This part carries both wheels of a light barbecue cart and passes through two of its legs. Measure from the middle of the cart: the legs' outer faces are 165 mm to either side, with 8.5 mm cross holes. Outside each leg comes a 1.6 mm washer, then a wheel hub 22 mm long with an 8.4 mm bore. The middle of the tread is 18 mm outside the leg's face.

The wheels turn on this part. They must stay free however hard the buyer, working with a spanner, tightens whatever holds them on. A fully loaded cart puts up to 210 N on one wheel. It is used on grass and wet paving. We build 30,000 carts a year with one each.

An 8 mm bright bar suits both the holes and the bores, with 0.4 mm of play in the wheel. At the leg's face the bending is 210 x 18 = 3,780 N mm, or about 75 MPa over 50 mm³.

The wheels must not be clamped, so each end is turned down to an M6 stud, and the nut draws its washer against the shoulder, not the hub. The shoulders lie 189.6 mm from the middle. That leaves 24.6 mm outside the leg for 23.6 mm of washer and hub: 1 mm of end play.

The studs are 10.4 mm long, enough for a 1.6 mm washer and a thin lock nut. A relief 2 mm wide and 4.6 mm in diameter lets the thread run out before the shoulder, and the tips are chamfered.

Because both ends are turned and threaded, I choose free-cutting steel, 11SMnPb30. It is 400 mm long and blackened, which needs a film of oil to keep rust away.

CAD program (CadQuery, mm):

```python
"""Axle."""

import cadquery as cq

AXLE_WASHER_T = 1.6
TUBE_D = 20
LEG_Y = 155
TUBE_FACE = LEG_Y + TUBE_D / 2
HUB_IN = -2
HUB_OUT = 20
AXLE_D = 8
AXLE_L = 400
AXLE_CHAMFER = 0.8
STUD_D = 6
RELIEF_D = 4.6
RELIEF_W = 2
WHEEL_PLAY = 0.5
WHEEL_Y = TUBE_FACE + AXLE_WASHER_T + WHEEL_PLAY - HUB_IN
AXLE_SHOULDER = WHEEL_Y + HUB_OUT + WHEEL_PLAY  # the nut draws its washer against it and leaves the wheel free

end, stud, relief = AXLE_L / 2, STUD_D / 2, AXLE_SHOULDER + RELIEF_W
axle = (
    cq.Workplane("XZ")
    .polyline([
        (0, 0), (AXLE_D / 2, 0), (AXLE_D / 2, AXLE_SHOULDER), (RELIEF_D / 2, AXLE_SHOULDER), (RELIEF_D / 2, relief), (stud, relief),
        (stud, end - AXLE_CHAMFER), (stud - AXLE_CHAMFER, end), (0, end),
    ])
    .close()
    .revolve(360, (0, 0, 0), (0, 1, 0))
    .mirror("XY", union=True)
)

result = axle
```
